Design the sealed central body of a sewer crawler: five a year, under water at times, tested at 0.3 bar.

Datum: midway between two frame beams, at their top faces; y forward, z up. The beams are 50 mm wide, at y = ±235.
- Frame mounts, 20 mm thick and 270 mm apart, clamp the 266 mm wide body with M12 × 40 screws at y = -264 and 222, z = 25. A shim fills the gap at each mount: 2 mm nominal, cut from 0.5 to 4 mm to suit the frame as welded.
- Tow arms pivot on M12 screws at y = -279, z = 92; their stops are at y = -235, z = 48. The pull is 2,000 N, and one side may have to take all of it.
- The lift deck takes M6 at y = -175, -110, 40, 110 and 230, z = 105. Its underside is at z = 159.
- Inside: a 228 × 372 × 4 mm equipment tray with 85 mm clear above it, shedding up to 90 W.
- Rear sockets: 24 mm plain stem at x = 0, z = 73, its flange on four M4 at x = ±20, z = 53 and 93; M16 × 1.5 at ±46, 79; M12 × 1.5 at ±88, 89 and 85, 42. Front: M16 × 1.5 at -62, 89; M12 × 1.5 at 0 and 62, 89. These stems screw into the wall.
- Also at the rear: M8 test valves at x = -85, z = 37 and ±48, 33; pad eyes on M6 at ±116, 74 and 112. Front: M6 eye bolts at ±113, 111; a pull handle on M6 at ±112, 39 and 67.
- M5 threads inside: the tray's at x = ±107, y = -170, 0 and 170; the earth lead's in the floor at x = 24, y = -235.

Every face of this box seals, locates or carries a thread, so a casting would be machined all over anyway. For five a year I mill it from solid 6061-T6, which also carries the tray's heat to the outside.

It is 620 mm long and 122 high, standing on two 10 mm feet that sit on the beams. This leaves 37 mm under the deck for a lid and leads.

The side walls are 16 mm beside the tray, enough for a cord groove with the lid's M5 screws outside it and for 10.5 mm deep M6 threads. Towards the ends they thicken to 31 mm, because the mounts' M12 threads are 22 mm deep and the tow arms' 18, all blind. A ledge 10 mm above the 8 mm floor supports the tray along both sides.

The model, in build123d:

```python
"""Body. z = 0 is the underside of its floor, 10 mm above the beams' top faces.

Heights above 300 are measured from the ground; up() takes BODY_Z off them.
"""

from math import cos, radians, sin
from build123d import *

X = Vector(1, 0, 0)
Y = Vector(0, 1, 0)
Z = Vector(0, 0, 1)
BOTH, CUT = (1, -1), Mode.SUBTRACT


def polar(r, angle):
    return r * cos(radians(angle)), r * sin(radians(angle))


def grid(us, vs):
    return [(u, v) for u in us for v in vs]


def pm(*values):
    return [s * v for v in values for s in BOTH]


PITCH = {3: 0.5, 4: 0.7, 5: 0.8, 6: 1, 8: 1.25, 10: 1.5, 12: 1.75}
CORE = {3: 2.5, 4: 3.3, 5: 4.2, 6: 5, 8: 6.8, 10: 8.5, 12: 10.2}
GROOVE = {1.5: (2, 1.15), 2: (2.8, 1.5), 3: (4.2, 2.3)}  # O-ring cord: width and depth of its face groove
LARGE_STEM = 16  # M16 x 1.5; SMALL_STEM is M12 x 1.5 and VALVE_STEM M8, all drawn at full diameter; MAIN_STEM is plain
SMALL_STEM = 12
MAIN_STEM = 24
VALVE_STEM = 8
BEAM_Y = 235
WALL = 16
SCREW_INSET = 6
CORD_INSET = 12.5
BODY_X, BODY_Y, BODY_Z, BODY_H, BODY_FLOOR, FOOT_H = 133, (-330, 290), 345, 112, 8, 10
BODY_BOSS_X, BODY_BAY, LEDGE_X, LEDGE_H = 102, 190, 98, 18
BODY_SCREWS = grid(pm(BODY_X - SCREW_INSET), (-300, -145, -20, 145, 265)) + grid(pm(68), (BODY_Y[0] + SCREW_INSET, BODY_Y[1] - SCREW_INSET))
MOUNT_Z = 360
MOUNT_Y = (-264, 222)
MOUNT_THREAD, TOW_THREAD = 22, 18  # M12; the mounts' threads take their screws with the thinnest shim
MAIN_PORT, DRIVE_PORTS, LAMP_PORTS, SPARE_PORT = (0, 408), grid(pm(46), [414]), grid(pm(88), [424]), (85, 377)
VALVE_PORTS, STRAP_EYES = [(-85, 372), (-48, 368), (48, 368)], grid(pm(113), [446])
MAIN_SCREWS = grid(pm(20), pm(20))
PAD_EYES = grid(pm(116), [428])
PAD_EYE_SCREWS = grid([0], pm(19))
HEAD_PORT, LIFT_PORT, SENSOR_PORT, GRIP_SCREWS, EARTH_AT = (-62, 424), (62, 424), (0, 424), grid(pm(112), pm(14)), (24, -BEAM_Y)
GRIP_Z = 388
TRAY_SCREWS = grid(pm(107), (-170, 0, 170))
DECK_SCREWS, POST_Y, WING_Z = grid((-110, 40, 230), [440]), (-175, 110), (440, 484)
TOW_PIVOT = (-279, 427)
TOW_STOP = (62, -45)


def across(axis, at):
    return {"X": Plane.YZ.offset(at), "Y": Plane.XZ.offset(-at), "Z": Plane.XY.offset(at)}[axis]


def spots(axis, at, points):
    return [across(axis, at).from_local_coords(p) for p in points]


def pull(sketch, axis, span, mode):
    extrude(sketch.sketch, amount=span[1] - span[0], dir={"X": X, "Y": Y, "Z": Z}[axis], mode=mode)


def prism(axis, span, corners, mode=Mode.ADD):
    """Corners are (u, v) or (u, v, radius)."""
    with BuildSketch(across(axis, span[0])) as sketch:
        with BuildLine():
            Polyline(*[c[:2] for c in corners], close=True)
        make_face()
        for c in corners:
            if len(c) > 2 and c[2]:
                fillet(sketch.vertices().sort_by_distance((c[0], c[1], 0))[0], c[2])
    pull(sketch, axis, span, mode)


def block(axis, span, u, v, r=0, mode=Mode.ADD):
    u, v = [(-s, s) if isinstance(s, (int, float)) else sorted(s) for s in (u, v)]
    with BuildSketch(across(axis, span[0])) as sketch:
        with Locations((sum(u) / 2, sum(v) / 2)):
            RectangleRounded(u[1] - u[0], v[1] - v[0], r) if r else Rectangle(u[1] - u[0], v[1] - v[0])
    pull(sketch, axis, span, mode)


def disc(axis, span, d, points=((0, 0),), mode=Mode.ADD, bore=0):
    with BuildSketch(across(axis, span[0])) as sketch:
        with Locations(*points):
            Circle(d / 2)
            if bore:
                Circle(bore / 2, mode=CUT)
    pull(sketch, axis, span, mode)


def holes(points, out, d, depth):
    """out points away from the face that they enter."""
    with Locations(*[Plane(p, z_dir=out).location for p in points]):
        Cylinder(d / 2, depth, align=(Align.CENTER, Align.CENTER, Align.MAX), mode=CUT)


def tapped(points, out, m, depth):
    """A blind thread, drilled two pitches deeper."""
    holes(points, out, m, depth)
    holes(points, out, CORE[m], depth + 2 * PITCH[m])


def cord_groove(axis, face, way, size, cord, centre=(0, 0)):
    """size: half width, half length and corner radius of the cord's centre line, or its diameter."""
    width, depth = GROOVE[cord]
    span = sorted((face, face - way * depth))
    if isinstance(size, (int, float)):
        return disc(axis, span, size + width, [centre], CUT, size - width)
    with BuildSketch(across(axis, span[0])) as sketch:
        with Locations(centre):
            RectangleRounded(2 * size[0] + width, 2 * size[1] + width, size[2] + width / 2)
            RectangleRounded(2 * size[0] - width, 2 * size[1] - width, size[2] - width / 2, mode=CUT)
    pull(sketch, axis, span, CUT)


def mirrored(half):
    return half + [(-c[0], *c[1:]) for c in reversed(half)]


def shifted(points, du, dv):
    return [(u + du, v + dv) for u, v in points]


BODY_MID = sum(BODY_Y) / 2
BODY_CORD = (BODY_X - CORD_INSET, BODY_Y[1] - BODY_MID - CORD_INSET, 14)


def pad_eye_screws():
    return [screw for eye in PAD_EYES for screw in shifted(PAD_EYE_SCREWS, *eye)]


up = lambda points: shifted(points, 0, -BODY_Z)
y0, y1, wide = BODY_Y[0] + WALL, BODY_Y[1] - WALL, BODY_X - WALL
stop = [a + b for a, b in zip(TOW_PIVOT, polar(*TOW_STOP))]
with BuildPart() as p:
    block("Z", (-FOOT_H, BODY_H), BODY_X, BODY_Y, 10)
    for y in ((BODY_Y[0], -BEAM_Y - 15), (15 - BEAM_Y, BEAM_Y - 15), (BEAM_Y + 15, BODY_Y[1])):
        block("Z", (-FOOT_H, 0), BODY_X, y, mode=CUT)
    prism("Z", (LEDGE_H, BODY_H), mirrored([(BODY_BOSS_X, y0, 11), (BODY_BOSS_X, -BODY_BAY - 20, 5), (wide, -BODY_BAY, 11), (wide, BODY_BAY, 11), (BODY_BOSS_X, BODY_BAY + 16, 5),
                                            (BODY_BOSS_X, y1, 11)]), CUT)
    block("Z", (BODY_FLOOR, LEDGE_H), LEDGE_X, (y0, y1), 11, CUT)
    cord_groove("Z", BODY_H, 1, BODY_CORD, 3, (0, BODY_MID))
    tapped(spots("Z", BODY_H, BODY_SCREWS), Z, 5, 9)
    tapped(spots("Z", LEDGE_H, TRAY_SCREWS) + spots("Z", BODY_FLOOR, [EARTH_AT]), Z, 5, 10)
    for s in BOTH:
        tapped(spots("X", s * BODY_X, up(grid(MOUNT_Y, [MOUNT_Z]))), X * s, 12, MOUNT_THREAD)
        tapped(spots("X", s * BODY_X, up([TOW_PIVOT, stop])), X * s, 12, TOW_THREAD)
        tapped(spots("X", s * BODY_X, up(DECK_SCREWS + grid(POST_Y, WING_Z[:1]))), X * s, 6, 10.5)
    for y, out, ports in ((BODY_Y[0], -Y, {MAIN_STEM: [MAIN_PORT], LARGE_STEM: DRIVE_PORTS, SMALL_STEM: LAMP_PORTS + [SPARE_PORT], VALVE_STEM: VALVE_PORTS}),
                          (BODY_Y[1], Y, {LARGE_STEM: [HEAD_PORT], SMALL_STEM: [LIFT_PORT, SENSOR_PORT]})):
        for d, points in ports.items():
            holes(spots("Y", y, up(points)), out, d, WALL + 1)
    tapped(spots("Y", BODY_Y[0], up(shifted(MAIN_SCREWS, *MAIN_PORT))), -Y, 4, 9.5)
    tapped(spots("Y", BODY_Y[0], up(pad_eye_screws())), -Y, 6, 12)
    tapped(spots("Y", BODY_Y[1], up(STRAP_EYES + shifted(GRIP_SCREWS, 0, GRIP_Z))), Y, 6, 10.5)

result = p.part
```
